Design the fixed half of a floor lamp's sliding leg; 60,000 a year. It should look like furniture. Distances run down the leg from its hinge axis; inboard means toward the lamp's centre.

- **Envelope set by the fittings:** from 12 to 680 mm down, 45 mm wide, outer face 7 mm outboard, inner face 24 mm inboard.
- **Sliding leg:** 24 x 22 mm with a round top, its outer face 1 mm inboard. The top travels from 539 to 84 mm. An M5 lock screw 40 mm below that top passes to a 20 mm washer outside.
- **Wood screws, 3 mm, through 1.2 mm sheet:** in both sides, 16 long at 19 and 43 mm, 17.5 inboard; 10 long at 643 and 668 mm, 14.5 inboard. In the inner face, 20 long at 648 and 673 mm, 17.5 either side of centre.

The worst bending is 15 N m at the lock. Both ends of travel need a stop.

Ash suits a visible leg and holds wood screws. I saw it from planed stock with the grain lengthwise, then rout and drill it.

The sliding leg runs in a channel 25 mm wide and 23 mm deep, open at the lower end. That gives it 0.5 mm a side and leaves 10 mm walls and an 8 mm web. The channel's round end, 84 mm down, matches the sliding leg's top and stops it going in.

The lock screw runs in an 8 mm slot from 98 to 581.5 mm. The slot's lower end meets the screw when the leg is fully out, so it can't drop free.

At the slotted section, 15 N m gives about 4 MPa, which is low for ash.

Pilot holes of 2.1 mm stop about 1 mm short of each screw's point. The 10 mm screws go less than 9 mm into the 10 mm walls, so they don't break into the channel. The long edges are rounded to 1.5 mm.

The model, in OpenSCAD:

```openscad
// Upper leg.

$fn = 96;

LEG_W = 45;
LEG_D = 31;
LEG_EDGE = 1.5;
LEG_FACE = 7;  // hinge to the outer face
LEG_TOP = 12;  // down the leg from the hinge; the top swings clear of the hub
LEG_END = 680;
CHANNEL_W = 25;
CHANNEL_TOP = 84;
WEB = 8;  // wood under the channel
SLOT_W = 8;
SLOT_TOP = 98;
LOCK_AT = 579;
LOCK_D = 5;
PILOT = 2.1;
PILOT_SINK = 3.6;
CAP_SCREW_L = 16;
COLLAR_SCREW_L = 10;
PLATE_SCREW_L = 20;
SHEET = 1.2;
CAP_H = 38;
CAP_SCREW_IN = 6.5;
CAP_SCREW_END = 7;
PLATE_SCREWS_UP = [7, 32];
COLLAR_SCREW_IN = 9.5;
SCREW_STAGGER = 5;  // the collar's screws cross the plate's so much higher
LEG_BACK = LEG_FACE - LEG_D;
LEG_L = LEG_END - LEG_TOP;
CAP_SCREWS = [for (s = [CAP_SCREW_END, CAP_H - CAP_SCREW_END]) [LEG_BACK + CAP_SCREW_IN, -LEG_TOP - s]];
COLLAR_SCREWS = [for (s = PLATE_SCREWS_UP) [LEG_BACK + COLLAR_SCREW_IN, s + SCREW_STAGGER]];
PLATE_SCREWS = [for (k = [1, -1], s = PLATE_SCREWS_UP) [k * (LEG_W + CHANNEL_W) / 4, s]];

eps = 0.01;

// Countersunk pilot holes down from z = 0, for screws of this length.
module drill(places, length) {
    r = PILOT / 2;
    sink = PILOT_SINK / 2;
    depth = length - SHEET - 1;
    for (p = places)
        translate(p)
            rotate_extrude()
                polygon([[0, eps], [sink + eps, eps], [r, r - sink], [r, -depth], [0, -depth]]);
}

// Upright slot with round ends, extruded along +x.
module upright_slot(length, width, depth) {
    rotate([90, 0, 90])
        linear_extrude(depth)
            hull()
                for (k = [1, -1])
                    translate([0, k * (length - width) / 2])
                        circle(d = width);
}

module blank() {
    translate([LEG_FACE - LEG_D / 2, 0, -LEG_END])
        linear_extrude(LEG_L)
            offset(r = LEG_EDGE)
                offset(delta = -LEG_EDGE)
                    square([LEG_D, LEG_W], center = true);
}

// channel, open at the lower end
module channel() {
    translate([LEG_BACK - eps, 0, -CHANNEL_TOP - LEG_L / 2])
        upright_slot(LEG_L, CHANNEL_W, LEG_D - WEB + eps);
}

// slot; its lower end stops the wing screw
slot_end = LOCK_AT + LOCK_D / 2;
module slot() {
    translate([LEG_FACE - WEB - eps, 0, -(SLOT_TOP + slot_end) / 2])
        upright_slot(slot_end - SLOT_TOP, SLOT_W, WEB + 2 * eps);
}

module side_screws() {
    translate([0, -LEG_W / 2, 0])
        rotate([90, 0, 0])
            drill(CAP_SCREWS, CAP_SCREW_L);
    translate([0, -LEG_W / 2, -LEG_END])
        rotate([90, 0, 0])
            drill(COLLAR_SCREWS, COLLAR_SCREW_L);
}

difference() {
    blank();
    channel();
    slot();

    // both side faces
    side_screws();
    mirror([0, 1, 0]) side_screws();

    // the inner face
    translate([LEG_BACK, 0, -LEG_END])
        rotate([90, 0, -90])
            drill(PLATE_SCREWS, PLATE_SCREW_L);
}
```
